The last gear of a toy's wheel drive has to turn the axle without slipping, up to 74 mN·m when a motor stalls. Normal speed is 188 rpm.

Positions along the axle are from the gearbox's middle plane, outward.

- Axle: 2.0 mm steel, knurled here, with a 3.2 mm collar whose inner face is at 9.1 mm. The collar backs the gear when the wheel is pressed on.
- A fixed boss, 4 mm across, ends at 4.2 mm and guides the gear's inner end.
- Mate: an acetal pinion with 10 teeth, module 0.5, 20 degrees, shifted out by 0.25 module, from 3 to 8.9 mm, on an axis 11.53 mm away. Ratio 3.6.
- That pinion's own large gear, 9.13 mm in radius, turns between 1.5 and 3.9 mm.
- The housing's bearing boss begins at 9.9 mm, and its drum is 19.6 mm across at its mouth.

We use two in each toy, so 200,000 a year.

A ratio of 3.6 on 10 teeth gives 36. The mate is acetal, so this gear is PA6: unlike plastics wear less on each other. Both come off the mould with finished teeth.

The teeth lie from 5.6 to 8.4 mm, 1.7 mm clear of the neighbouring large gear. In a stall they take 74/9 = 8.2 N. Tips reach 9.38 mm radius, inside the drum.

The grip on the axle matters most. The hub is longer than the teeth, from 4.4 to 9.1 mm, with a 1.94 mm bore pressed over the knurl. Less a 0.3 mm chamfer it grips over 4.4 mm, at a radius of 1 mm, and a stall shears that surface by 74/(π x 2 x 4.4 x 1) = 2.7 MPa. The hub's outer end sits against the collar, where the bore has a chamfer, and its inner end runs 0.2 mm from the fixed boss.

The web is thinned to 1.6 mm. A small pad beside the hub takes the gate, outside the collar's edge and 0.8 mm short of the housing's boss.

The part in CadQuery (millimetres):

```python
"""Axle gear."""

import math
import cadquery as cq

DRAFT = 0.6
LEAD_IN = 0.3
AXLE_BORE = 1.94
MODULE = 0.5
PRESSURE = math.radians(20)
BACKLASH = 0.04
SHIFT = 0.25
AXLE_T = 36
GATE_AT = (3.4, 0)
GATE_PAD_D = 2
AXLE_FACE = (5.6, 8.4)
GEAR_HUB = (4.4, 9.1)
WEB_TOP = 7.2


def half_tooth(teeth, shift, radius):
    """Half the angle that an involute tooth spans at a radius, and the pressure angle there."""
    angle = math.acos(min(MODULE * teeth / 2 * math.cos(PRESSURE) / radius, 1))
    return (math.pi / 2 + 2 * shift * math.tan(PRESSURE) - BACKLASH / MODULE) / teeth + math.tan(PRESSURE) - PRESSURE - math.tan(angle) + angle, angle


def spur(teeth, z0, z1):
    """Involute teeth; pinions are shifted out, wheels in."""
    shift, pitch = SHIFT if teeth < 17 else -SHIFT, MODULE * teeth / 2
    root, tip = pitch + MODULE * (shift - 1.2), pitch + MODULE * (shift + (0.95 if shift > 0 else 1))
    foot = max(pitch * math.cos(PRESSURE), root + 0.1)
    middle = (foot + tip) / 2

    def flank(k, way, r):
        angle = 2 * math.pi * k / teeth + way * half_tooth(teeth, shift, r)[0]
        return r * math.cos(angle), r * math.sin(angle)

    outline = cq.Workplane("XY", origin=(0, 0, z0)).moveTo(*flank(-1, 1, root))
    for k in range(teeth):
        outline = (
            outline.lineTo(*flank(k, -1, root))
            .lineTo(*flank(k, -1, foot))
            .threePointArc(flank(k, -1, middle), flank(k, -1, tip))
            .lineTo(*flank(k, 1, tip))
            .threePointArc(flank(k, 1, middle), flank(k, 1, foot))
            .lineTo(*flank(k, 1, root))
        )
    return outline.close().extrude(z1 - z0)


# drafted recess in the top face
depth = AXLE_FACE[1] - WEB_TOP
recess = cq.Solid.makeCone(
    7, 7 - depth * math.tan(math.radians(DRAFT)), depth,
    cq.Vector(0, 0, AXLE_FACE[1]), cq.Vector(0, 0, -1),
)

hub = (
    cq.Workplane("XY", origin=(0, 0, GEAR_HUB[0]))
    .circle(4.4 / 2)
    .extrude(GEAR_HUB[1] - GEAR_HUB[0])
)

# gate pad, from the hub outward
pad_length = GATE_AT[0] + GATE_PAD_D / 2
pad = (
    cq.Workplane("XY", origin=(pad_length / 2, 0, WEB_TOP))
    .rect(pad_length, GATE_PAD_D)
    .extrude(GEAR_HUB[1] - WEB_TOP)
    .edges("|Z")
    .fillet(0.9)
)

gear = spur(AXLE_T, *AXLE_FACE).cut(cq.Workplane(obj=recess)).union(hub).union(pad)

# axle bore with its lead-in
result = (
    gear.faces(">Z")
    .workplane(origin=(0, 0, GEAR_HUB[1]))
    .cskHole(AXLE_BORE, AXLE_BORE + 2 * LEAD_IN, 90)
)
```
